This lever drives the bladder pump in a prosthetic foot. Put the datum on its pivot, with x to the heel and z up.

- Pivot: 4 mm pin, with two pressed-in flanged bushings, 5.5 mm outside and 6 mm long, flanges 0.75 mm.
- Roller: 8 mm diameter, 6.3 mm wide, on a 3 mm dowel at x -6.5, z -6. The foot's spring lifts it with up to 80 N.
- Link: 5 mm thick, on a 3 mm dowel at x 11, z 5, pulling up with up to 46 N.
- Two return springs press down through flat-footed cups, 6.4 mm wide, at x -10.5, y ±6.5. The feet rest at z -2.8, and the lever must raise them.

It swings through 46 degrees in a slot 20.7 mm wide that runs from x -13.5 to 18. Damp air, grit, no oil. One per foot, 800 feet a year.

Three parallel bores decide how well the link runs, so the lever is milled from a block lying on its side and all three are reamed in one set-up. The loads are small. The material, 303 stainless, is chosen for damp air and clean reaming.

The body is 19 mm wide, which with both bushing flanges makes 20.5 mm in the 20.7 mm slot. Bushings at both ends of that width also keep it from tilting. A slot of 6.6 mm takes the roller and one of 5.2 mm the link, so each pin is held on both sides. The roller's slot runs 4.4 mm past its pin, 0.4 mm clear of the roller, and still leaves 1.7 mm of metal to the pivot's bore. Toward the link the fork steps down to 14 mm.

The bores for the two dowels are reamed to 2.99 mm, which squeezes a 3 mm m6 dowel by 0.012 to 0.018 mm. Bores of 2.97 mm would squeeze it by 0.032 to 0.038 mm, about twice what so small a pin needs, and it might gall or spread the cheeks as it is pressed in.

Each cheek ends in a round tip of 1.5 mm radius under the cups' flat feet. As the lever turns, the tip slides across the foot and keeps pushing upward. A relief behind it clears the foot's edge.

The part in build123d (millimetres):

```python
"""Rocker."""

from functools import cache
from math import atan2, degrees, hypot, sqrt
from build123d import *

width = 38
lead_in = 0.3
pivot, axle = (-41, 10), (-47.5, 4)
link_pin = (-30, 15)
pin_d = 3
rocker_width, hub_r, rocker_end_r = 19, 4.5, 3.4
cam, cam_r, throat, throat_r = (-50.7, 5.7), 1.5, (-46.4, 6.5), 4.2  # the round tip of each cheek, which lifts a return spring's cup, and the relief behind it
fork_width, fork_step = 14, 5.5
roller_slot = 6.6
roller_reach, link_reach = 4.4, 6.5  # each slot's floor lies this far past its pin
bush_d = 5.5
link_slot = 5.2
press_fit = 0.01


def tangent(a, ra, b, rb):
    """The line that touches the circles about a and b, with both on its left: its two ends."""
    run = hypot(b[0] - a[0], b[1] - a[1])
    ux, uy, s = (b[0] - a[0]) / run, (b[1] - a[1]) / run, (ra - rb) / run
    nx, ny = ux * s + uy * sqrt(1 - s * s), uy * s - ux * sqrt(1 - s * s)
    return (a[0] + ra * nx, a[1] + ra * ny), (b[0] + rb * nx, b[1] + rb * ny)


def rocker_section():
    """Side view of the rocker."""
    belly = tangent(axle, rocker_end_r, link_pin, rocker_end_r)
    back = tangent(link_pin, rocker_end_r, pivot, hub_r)
    neck = tangent(pivot, hub_r, throat, 0)
    brow = tangent(throat, 0, cam, cam_r)
    chin = tangent(cam, cam_r, axle, rocker_end_r)
    with BuildSketch() as sketch:
        with BuildLine():
            Line(*belly)
            TangentArc(belly[1], back[0], tangent=Vector(belly[1]) - Vector(belly[0]))
            Line(*back)
            RadiusArc(back[1], neck[0], -hub_r)
            Polyline(neck[0], throat, brow[1])
            RadiusArc(brow[1], chin[0], -cam_r)
            Line(*chin)
            RadiusArc(chin[1], belly[0], -rocker_end_r)
        make_face()
        fillet(sketch.vertices().sort_by_distance((*throat, 0))[0], throat_r)
    return sketch.sketch


def arm(pin):
    """Direction and length of the rocker's arm from the pivot to that pin."""
    return degrees(atan2(pin[1] - pivot[1], pin[0] - pivot[0])), hypot(pin[0] - pivot[0], pin[1] - pivot[1])


rocker_slots = [(axle, roller_slot, roller_reach), (link_pin, link_slot, link_reach)]


@cache
def make_rocker():
    """Lies on its side: x runs to the heel and y up, with the pivot at (-41, 10) and z = 0 midway across the width."""
    ahead = (Align.MIN, Align.CENTER, Align.CENTER)
    with BuildPart() as rocker:
        extrude(rocker_section(), rocker_width / 2, both=True)
        for pin, slot, reach in rocker_slots:
            angle, length = arm(pin)
            with Locations(Pos(*pivot) * Rot(0, 0, angle) * Pos(length - reach, 0)):
                Box(width, width, slot, align=ahead, mode=Mode.SUBTRACT)
        with Locations(*[Pos(*pivot) * Rot(0, 0, arm(link_pin)[0]) * Pos(fork_step, 0, side * (fork_width + rocker_width) / 2) for side in (-1, 1)]):
            Box(width, width, rocker_width, align=ahead, mode=Mode.SUBTRACT)
        for centre, d, length in ((pivot, bush_d, rocker_width), (axle, pin_d - press_fit, rocker_width), (link_pin, pin_d - press_fit, fork_width)):
            with Locations(*[Pos(*centre) * Rot(turn, 0, 0) * Pos(0, 0, length / 2) for turn in (0, 180)]):
                CounterSinkHole(d / 2, d / 2 + lead_in, length, 90)
    return rocker.part


result = make_rocker()
```
